A GL45 solvent bottle is closed by this stopper, which carries the connections while a hand-turned ring rotates round it and lifts it off. Heights from the bottle's rim (30 mm bore, 44.7 mm outside): the ring's shoulder presses down at 5.5 mm with 280 N, its 35.5 mm bore runs from there to 8.7 mm with a 0.25 by 0.35 mm chamfer on top, its thread leaves 42.6 mm for entry from below, and an FKM washer 33 by 41 by 2 mm must back the seal without meeting solvent. Three 1/4-28 UNF flat-bottom ports take two fittings for 3.2 mm tube and a valve with an 8 mm shoulder, a tip 8.6 mm below it that beds 0.2 mm, and a 21.8 mm head 31 mm above it that fingers must reach between the tubes; 20,000 a year face acetonitrile, methanol and 121 °C.

PTFE answers the solvents and the autoclave. It can't be injection moulded, so the body is turned from rod in two chuckings, and the ports are then drilled and tapped on an inclined indexing head.

The washer sits in a groove behind a 0.6 mm lip. Only a land from 37.5 to 40.5 mm, near the lip's free edge, meets the glass, so the lip can bend and let the rubber take up an uneven rim.

The 34.9 mm journal leaves 0.6 mm of play for growth in the autoclave. A 36 mm bead snaps through the ring's bore, and the 41.8 mm flange clears its thread.

The ports lean out by 15 degrees, which opens the gap between tube and valve head from 11 to about 25 mm. The top is a dome of 52.5 mm radius, square to each port, so the valve's shoulder lands evenly. Floors lie 8.4 mm down, with 7 mm of thread.

The model, in FreeCAD:

```python
"""Insert. The origin lies on its axis, 20 mm below the bottle's rim."""

from math import atan2, cos, sin, sqrt

import FreeCAD as App
import Part
from FreeCAD import Vector

UNF_D = 6.35
UNF_DRILL = 5.5
PORT_DEPTH = 8.4
PORT_THREAD = 7
TUBE_BORE = 3.3  # takes tube of 3.2 outside
CEILING_Z = 25.5
INSERT_D, DOME_R, DOME_Z, EDGE_R = 35, 52.5, 38, 0.4
BEAD_D, BEAD_Z, BEAD_FLANK = 36, 29.1, 0.75  # pressed through the ring's bore once; it stays over the bore when the PTFE shrinks in the cold
JOURNAL_D, FLANGE_D, FLANGE_T = 34.9, 41.8, 2.5  # they keep their play in the ring at 121 C
GROOVE_D = 33
GASKET_T = 2
LIP_T, LAND_D, LAND_H, DISH_D = 0.6, (37.5, 40.5), 0.4, 36.5  # only the land near the lip's free edge meets the GL45 rim
GROOVE_Z = CEILING_Z - FLANGE_T - GASKET_T
SEAL_Z = GROOVE_Z - LIP_T - LAND_H
PORT_TILT, PORT_ANGLES, PORT_MOUTH_D = 15, (-83, 157, 37), 6.5


def port(angle):
    """The mouth of a port: its axis stands square to the dome."""
    turn = App.Rotation(Vector(0, 0, 1), angle) * App.Rotation(Vector(0, 1, 0), PORT_TILT)
    mouth = turn.multVec(Vector(0, 0, dome(PORT_MOUTH_D / 2)))
    return App.Placement(Vector(0, 0, DOME_Z - DOME_R) + mouth, turn)


def dome(r):
    """Height of the dome over its centre of curvature, at a radius."""
    return sqrt(DOME_R**2 - r**2)


def insert_side():
    """Radius and height of the insert's side, from the dome's edge down to the flange's top corner."""
    r, bead = INSERT_D / 2, BEAD_D / 2
    return [(r, DOME_Z - DOME_R + dome(r)), (r, BEAD_Z + 1.7), (bead, BEAD_Z + 0.5), (bead, BEAD_Z), (JOURNAL_D / 2, BEAD_Z - BEAD_FLANK),
            (JOURNAL_D / 2, CEILING_Z), (FLANGE_D / 2 - 0.3, CEILING_Z), (FLANGE_D / 2, CEILING_Z - 0.3)]


# 1/4-28 UNF flat-bottom port
points = [(0, 1), (PORT_MOUTH_D / 2 + 1, 1), (UNF_D / 2, (UNF_D - PORT_MOUTH_D) / 2), (UNF_D / 2, -PORT_THREAD),
          (UNF_DRILL / 2, -PORT_THREAD), (UNF_DRILL / 2, -PORT_DEPTH), (TUBE_BORE / 2, -PORT_DEPTH), (TUBE_BORE / 2, -20), (0, -20), (0, 1)]
profile = Part.makePolygon([Vector(r, 0, z) for r, z in points])
bore = Part.Face(profile).revolve(Vector(0, 0, 0), Vector(0, 0, 1), 360)

side, dish = insert_side(), SEAL_Z + LAND_H

# rounded edge between the dome and the side
edge_x = side[0][0] - EDGE_R
edge_h = sqrt((DOME_R - EDGE_R)**2 - edge_x**2)
slope = atan2(edge_h, edge_x)
centre = Vector(edge_x, 0, DOME_Z - DOME_R + edge_h)
edge_start, edge_mid, edge_end = [centre + Vector(EDGE_R * cos(a), 0, EDGE_R * sin(a)) for a in (slope, slope / 2, 0)]

top = Vector(0, 0, DOME_Z)
dome_mid = Vector(edge_start.x / 2, 0, DOME_Z - DOME_R + dome(edge_start.x / 2))
points = side[1:] + [
    # gasket groove behind the sealing lip
    (FLANGE_D / 2, GROOVE_Z + GASKET_T), (GROOVE_D / 2, GROOVE_Z + GASKET_T), (GROOVE_D / 2, GROOVE_Z), (FLANGE_D / 2, GROOVE_Z),
    (FLANGE_D / 2, dish), (LAND_D[1] / 2, SEAL_Z), (LAND_D[0] / 2, SEAL_Z), (DISH_D / 2, dish), (0, dish)]
profile = Part.Wire([
    Part.Arc(top, dome_mid, edge_start).toShape(),
    Part.Arc(edge_start, edge_mid, edge_end).toShape(),
    *Part.makePolygon([edge_end] + [Vector(r, 0, z) for r, z in points] + [top]).Edges,
])
body = Part.Face(profile).revolve(Vector(0, 0, 0), Vector(0, 0, 1), 360)
for angle in PORT_ANGLES:
    body = body.cut(bore.transformed(port(angle).toMatrix()))

result = body
Part.show(result)
```
